A laser scanner hangs under the nose of our passenger vehicle, just where people put a foot when boarding. Protect it.

Datum: the middle of the underside of the front frame tube, which is 30 mm wide. The scanner's axis is 82 mm ahead and its body is 76 mm across. It sits in a plastic hood, 92 mm across, whose flat top lies 30.3 mm below the datum. The hood can't carry load. It is held from below by two M5 screws, 25 mm ahead and 22 mm to each side, and needs threads above it. Four screw heads, 5.7 mm across and 1.7 high, stand up from the hood on a 40 mm square round the scanner's axis.

The opening in the nose is at least 210 mm wide. Design for 1,000 N down, 105.5 mm ahead of the datum, and for bumping a wall. 20 vehicles a year.

The foot stands far out on a cantilever, and the 30 mm drop from the tube has to be bridged as well. One folded channel does both. Its floor is the roof over the scanner, and its two flanges rise to the tube and are welded there.

I take 6.35 mm S235, laser cut. The flanges are 160 mm apart over their outsides and run forward 55 mm from the tube's middle. Beyond them the roof works alone. At the rear pair of head holes the moment is 1,000 × 43.5 = 43.5 N m, on about 91 mm of net width: 70 MPa against 235. That leaves room for the higher stress where the flanges begin.

The roof ends in a round of 94 mm, 9 mm outside the scanner, so a wall or shoe meets steel first. Four 6.6 mm holes let the screw heads in. The hood lies flat, and the heads locate it. The two M5 threads are tapped in the plate.

CAD program (FreeCAD, mm):

```python
"""Scanner bracket. Welded under the nose bar. Its round end roofs the scanner and stands proud of it all round, so a foot or a wall meets steel.
Drawn in the vehicle's coordinates: z counts up from the ground, the nose points to -y, and the brief's datum, under the nose bar, is (0, -400, 183.94)."""

import math
import FreeCAD as App
import Part
from FreeCAD import Vector

SIDES = (1, -1)
SHEET = 3.04
HEAVY = 6.35
CHANNEL_BEND = 7
WALL = 3
FLOOR_Z = 220
TUBE = 30
FRAME_TOP = FLOOR_Z - WALL - SHEET - 0.02
FRAME_BOTTOM = FRAME_TOP - TUBE
RAIL_FRONT = -415
NOSE_BAR_Y = RAIL_FRONT + TUBE / 2
SCANNER_AT = (0, -482)
SCANNER_HOLES = 40
HOOD_D, HOOD_Z, HOOD_SCREW_AT = 94, (136, 160), (22, -425)  # the drum under the nose: a steel roof, and a printed skirt under it
ROOF_Z, ROOF_W, ROOF_FLANGE_Y, SCANNER_HEAD_HOLE = HOOD_Z[1] - HEAVY, 160, -455, 6.6  # the roof's underside; its width over the flanges, and where they end


def grid(dx, dy, centre=(0, 0)):
    return [(centre[0] + s * dx / 2, centre[1] + t * dy / 2) for s in SIDES for t in SIDES]


def pair(dx, centre=(0, 0)):
    return [(centre[0] + s * dx / 2, centre[1]) for s in SIDES]


def tangents(circles):
    """For each circle of an anticlockwise chain: where the outline arrives, the middle of its arc, and where it leaves."""
    ways = [math.atan2(b[1] - a[1], b[0] - a[0]) - math.asin((b[2] - a[2]) / math.dist(a[:2], b[:2])) for a, b in zip(circles, circles[1:] + circles[:1])]
    arcs = []
    for (u, v, r), come, go in zip(circles, ways[-1:] + ways, ways):
        turn = math.copysign(math.copysign(1, r) * (go - come) % math.tau, r)
        arcs.append([Vector(u + r * math.sin(come + turn * t), v - r * math.cos(come + turn * t), 0) for t in (0, 0.5, 1)])
    return arcs


def chain(circles):
    """The face inside a chain of circles."""
    arcs, edges = tangents(circles), []
    for arc, following in zip(arcs, arcs[1:] + arcs[:1]):
        edges += [Part.Arc(*arc).toShape(), Part.LineSegment(arc[2], following[0]).toShape()]
    return Part.Face(Part.Wire(edges))


def block(width, low, radius, front, rear):
    """A block from the height low up to the frame, with its two lower long edges rounded."""
    box = Part.makeBox(width, rear - front, FRAME_BOTTOM - low, Vector(-width / 2, front, low))
    edges = [e for e in box.Edges if abs(e.CenterOfMass.z - low) < 0.01 and abs(abs(e.CenterOfMass.x) - width / 2) < 0.01]
    return box.makeFillet(radius, edges)


SCANNER_SCREWS, HOOD_SCREWS = grid(SCANNER_HOLES, SCANNER_HOLES, SCANNER_AT), pair(2 * HOOD_SCREW_AT[0], (0, HOOD_SCREW_AT[1]))


def channel(width, low, front, rear):
    """A heavy plate whose underside lies at the height low, with two flanges folded up to the frame."""
    outside = block(width, low, CHANNEL_BEND + HEAVY, front, rear)
    inside = block(width - 2 * HEAVY, low + HEAVY, CHANNEL_BEND, front, rear)
    return outside.cut(inside)


rear, flat = RAIL_FRONT + TUBE, ROOF_W / 2 - CHANNEL_BEND - HEAVY
roof = chain([(*SCANNER_AT, HOOD_D / 2), *((s * (flat - 6), NOSE_BAR_Y, 5) for s in SIDES)])
roof = roof.translated(Vector(0, 0, ROOF_Z)).extrude(Vector(0, 0, HEAVY))
bracket = channel(ROOF_W, ROOF_Z, ROOF_FLANGE_Y, rear).fuse(roof).removeSplitter()

# the heads of the scanner's screws lie in these holes, and locate it
holes = [Part.makeCylinder(SCANNER_HEAD_HOLE / 2, HEAVY, Vector(*p, ROOF_Z)) for p in SCANNER_SCREWS]
holes += [Part.makeCylinder(2.5, HEAVY, Vector(*p, ROOF_Z)) for p in HOOD_SCREWS]  # tapped M5
bracket = bracket.cut(holes)

result = bracket
Part.show(result)
```
